- Holds one bearing of a rover's suspension pivot under a deck rail. Two blocks, facing each other under parallel rails, carry one pivot shaft.
- Bearing: sealed 6004, 20 x 42 x 12 mm. Its axis is horizontal, square to the rail and 28 mm below the rail's flat underside. It goes in from the side that faces the other block; a shoulder or a spacer on the shaft holds its inner ring there.
- At the far side, a 23 mm washer and a screw head on the shaft's end turn inside the block.
- Rail: 45 mm wide, with a 10 mm slot along the middle of its underside that takes M8 nuts anywhere. In the slot's floor, 14.5 mm above the underside, it has 6 mm dowel holes 21 mm to either side of the axis.
- Load: 3.1 kN up into the rail, 2.8 kN away from it, and 420 N along the shaft.
- The pivot swings ±12°, slowly, outdoors.
- Eight a year.

The load away from the rail hangs on the block's screws alone, so I start with the foot. It is 104 mm long and 12 mm thick, with M8 holes 41 mm out. Each screw carries 1.4 kN, 14 mm from the block's flank: 1,375 × 14 / (30 × 12²/6) = 27 MPa. That is easy for 6061-T6, milled from 30 mm plate.

The body is a 27 mm radius round the axis, which leaves 6 mm beside the bearing and 7 mm above it. Fillets of 5.5 mm run it into the foot.

The seat is 41.98 mm, a light press fit, and 12 mm deep, so the bearing ends flush. Behind it the bore narrows to 36 mm. That gives a 3 mm shoulder for the end load and lets the washer turn freely.

Two dowels, 28 mm long and pressed 10 mm into the foot, reach through the slot into the holes in its floor and set the block square. Without them the screws could shift along the slot, and the two bearings would not line up.

The model, in CadQuery:

```python
"""Pillow block. The axis passes through the origin, y is up, and the bearing goes in from +z."""

import cadquery as cq

CLEAR = {3: 3.4, 4: 4.5, 5: 5.5, 6: 6.6, 8: 9}
LEAD_IN = 0.5
SEAT_TIGHT = 0.02
DOWEL_D = 6
DOWEL_IN = 10
PROFILE = 45
ROCKER_Z = 747
DECK_TOP = 820
DECK_UNDER = DECK_TOP - PROFILE
ROCKER_BEARING = (20, 42, 12)  # 6004-2RS
PILLOW_W, PILLOW_L, PILLOW_R, PILLOW_FOOT, PILLOW_SCREW_Y, PILLOW_BORE = 30, 104, 27, 12, 41, 36
PILLOW_DOWEL_Y = 21


def dowel_seats(face, *places):
    """Blind holes that a dowel is pressed into."""
    return face.pushPoints(places).hole(DOWEL_D - SEAT_TIGHT, DOWEL_IN)


top, seat, width = DECK_UNDER - ROCKER_Z, ROCKER_BEARING[1] - SEAT_TIGHT, ROCKER_BEARING[2]
foot = top - PILLOW_FOOT
corner = 5.5

piece = (
    cq.Workplane("XY")
    .moveTo(-PILLOW_R, 0)
    .threePointArc((0, -PILLOW_R), (PILLOW_R, 0))
    .lineTo(PILLOW_R, foot - corner)
    .tangentArcPoint((PILLOW_R + corner, foot), relative=False)
    .lineTo(PILLOW_L / 2, foot)
    .lineTo(PILLOW_L / 2, top)
    .lineTo(-PILLOW_L / 2, top)
    .lineTo(-PILLOW_L / 2, foot)
    .lineTo(-PILLOW_R - corner, foot)
    .tangentArcPoint((-PILLOW_R, foot - corner), relative=False)
    .close()
    .extrude(PILLOW_W)
)
piece = piece.faces(">Z").workplane(origin=(0, 0, 0)).cboreHole(PILLOW_BORE, seat, width)
piece = (
    piece.faces(">Z")
    .edges("%CIRCLE")
    .filter(lambda e: abs(2 * e.radius() - seat) < 1e-4)
    .chamfer(LEAD_IN)
)
piece = (
    piece.faces(">Y")
    .workplane(origin=(0, 0, PILLOW_W / 2))
    .pushPoints([(x, 0) for x in (-PILLOW_SCREW_Y, PILLOW_SCREW_Y)])
    .hole(CLEAR[8], PILLOW_FOOT)
)
piece = dowel_seats(
    piece.faces(">Y").workplane(origin=(0, 0, PILLOW_W / 2)),
    *[(x, 0) for x in (-PILLOW_DOWEL_Y, PILLOW_DOWEL_Y)],
)

result = piece
```
